A load roller under a stacker's leg turns on this fixed axle. The roller is 90 mm long and has a 6204 bearing (20 mm bore, 14 mm wide) flush with each end. A 1 mm shim lies outside each bearing, and then come two side plates, 8 mm thick with 18 mm holes, which the axle must hold together at the right distance. The assembly rocks between leg bars 115 mm apart. When its neighbour hangs over a gap in the floor, one roller briefly carries 7.5 kN. Floors are dry but dusty, and 1,200 axles are needed a year.

The axle has two jobs: to carry the bearings and to space the plates. Shoulders do the second without any loose parts. Between them the axle measures 92 mm, for 90 mm of roller and two shims.

It is turned from quenched and tempered 42CrMo4. The middle is 20.012 mm across, a light fit in the bearings. The ends are 18.02 mm and press into the plates, each 8 mm long and flush with the plate's outer face. No screw or circlip is needed: the whole is 108 mm long, so the leg bars stand only 3.5 mm off at either side and keep the plates from working off.

At a bearing's middle the bending stress is 3,750 N x 12 mm / 785 mm³ = 57 MPa, and at the shoulder 26 MPa. Small chamfers on the ends start the press fit.

CAD program (build123d, mm):

```python
"""Roller axle."""

from build123d import *

BALL_FIT = 0.012
PRESS = 0.02
BOGIE_T = 8
LOAD_ROLLER_W = 90
PIN_D = 20
AXLE_END_D = 18


def lathed(profile):
    """Revolves (radius, z) points about z; a third number chamfers that corner."""
    with BuildPart() as part:
        with BuildSketch(Plane.XZ) as half:
            Polygon(*[p[:2] for p in profile], align=None)
            for p in profile:
                if len(p) > 2:
                    chamfer(half.vertices().sort_by_distance((p[0], p[1], 0))[0], p[2])
        revolve(axis=Axis.Z)
    return part.part


seat, end, shoulder = (PIN_D + BALL_FIT) / 2, (AXLE_END_D + PRESS) / 2, LOAD_ROLLER_W / 2 + 1
half = [(seat, shoulder, 0.3), (end, shoulder), (end, shoulder + BOGIE_T, 0.5), (0, shoulder + BOGIE_T)]

result = lathed([(p[0], -p[1], *p[2:]) for p in half[::-1]] + half)
```
